This piece joins the pelvis and the torso of a 39 kg walking robot, and lets the torso tilt 18° forward and back and 28° to each side. All positions count from the point where the two tilt axes cross.

- Pelvis side: two fixed lugs, inner faces 26.5 mm to the left and right, each with a flanged bush of 8 mm bore.
- Torso side, front: a plate from 16 to 23 mm ahead, with a flanged bush of 10 mm bore.
- Torso side, rear: a plate whose near face is 39 mm behind, with a flanged bush of 8 mm bore.
- All bush flanges are 1 mm thick and face the centre.
- The torso must not slide off forward.
- Turning the torso puts up to 120 N m through the piece about the vertical.
- A loose 8 mm bundle of leg wires passes down through the centre.
- 900 a year.

The 120 N m becomes about 2 kN at each bush, which calls for a solid cross, milled from 7075-T6, 14 mm thick. A 16 mm hole through the middle passes the wires. The wires bend over its rims whenever the torso tilts, and square rims would chafe them, so both have a 2 mm radius. The mouths of the three threads that open into the hole are deburred after tapping, as a burr there could cut the wires.

The pelvis lugs are fixed, so a cross with solid side pins could not be lowered between them. The sides and the rear therefore take 8 mm shoulder screws, let 10 mm into the arms so that the bore and not the thread carries the side load. The front trunnion is part of the cross, as the front plate can slide over it. An M5 thread along its axis takes a screw and a retaining washer that hold the plate on. A 1.5 mm thrust washer lies between that washer and the plate, with 0.1 mm of play.

At 2 kN the trunnion's root sees about 90 MPa, with the thread's hole taken off. A sharp corner there would multiply that stress and could start a crack. A 0.5 mm radius holds the factor to about 2, and so the peak to about 180 MPa, little over a third of the yield strength of 7075-T6; the mouth of the bush is rounded by 0.9 mm, and clears it. Repeated turning is judged by fatigue instead: 7075-T6 bears about 160 MPa for 500 million reversals. The root passes that only above about 107 N m, which the waist's drive, rated at 40 N m, gives only in short peaks. The rear arm, 14 mm square, sees about 100 MPa where it leaves the body, and runs in there with a 4 mm radius. Each arm ends 0.1 mm short of its bush's flange.

The part in CadQuery (millimetres):

```python
"""Waist cross."""

import cadquery as cq

TILT_FACE = 24
FIT = 0.04
PITCH = 1  # of the M6 threads of the pins
PIN_D, PIN_THREAD = 8, 6  # shoulder and thread of the waist pins
TRUNNION_D = 10
END_PLAY = 0.1
CROSS_HALF, CROSS_FRONT, CROSS_BACK, CROSS_T = 25.4, 14.9, -37.9, 14
CROSS_SEAT = 10  # how deep the shoulder of a pin is let into the cross
THRUST_WASHER = (10, 20, 1.5)  # on the trunnion of the roll axis, ahead of the front plate: bore, outside, thickness
TRUNNION_END = TILT_FACE - 1 + THRUST_WASHER[2] + END_PLAY
RETAINER_THREAD = 5
TAP_DEPTH = 9

half = [(CROSS_FRONT, 11), (7, 14), (7, CROSS_HALF), (-7, CROSS_HALF), (-7, 14), (-18, 7), (CROSS_BACK, 7)]
cross = (
    cq.Workplane("XY")
    .workplane(offset=-CROSS_T / 2)
    .polyline(half + [(x, -y) for x, y in reversed(half)])
    .close()
    .extrude(CROSS_T)
)
cross = cross.edges("|Z and >X").fillet(3)
# the inner corners between the arms
cross = cross.edges("|Z").edges(cq.selectors.BoxSelector((-19, -15, -8), (8, 15, 8))).fillet(4)

cross = cross.faces(">Z").workplane(origin=(0, 0, 0)).hole(16)
cross = cross.edges(cq.selectors.RadiusNthSelector(-1)).fillet(2)  # the rims over which the wires bend

trunnion = (
    cq.Workplane("YZ", origin=(CROSS_FRONT, 0, 0))
    .circle((TRUNNION_D - FIT) / 2)
    .extrude(TRUNNION_END - CROSS_FRONT)
)
cross = cross.union(trunnion)
cross = cross.edges("%CIRCLE").edges(">>X[-2]").fillet(0.5)  # the trunnion's root; it clears the bush's rounded mouth
cross = cross.faces(">X").workplane(origin=(0, 0, 0)).hole(RETAINER_THREAD, TRUNNION_END)

# the pins of the pitch axis; like the retainer's thread, they open into the wire hole, and are deburred there
for side in (">Y", "<Y"):
    cross = (
        cross.faces(side)
        .workplane(origin=(0, 0, 0))
        .cboreHole(PIN_THREAD, PIN_D, CROSS_SEAT, CROSS_SEAT + TAP_DEPTH)
    )

# the rear pin of the roll axis, in a blind thread
cross = (
    cross.faces("<X")
    .workplane(origin=(0, 0, 0))
    .cboreHole(PIN_THREAD, PIN_D, CROSS_SEAT, CROSS_SEAT + TAP_DEPTH)
)
core = (
    cq.Workplane("YZ", origin=(CROSS_BACK + CROSS_SEAT, 0, 0))
    .circle((PIN_THREAD - PITCH) / 2)
    .extrude(TAP_DEPTH + 2 * PITCH)
)
cross = cross.cut(core)

result = cross
```
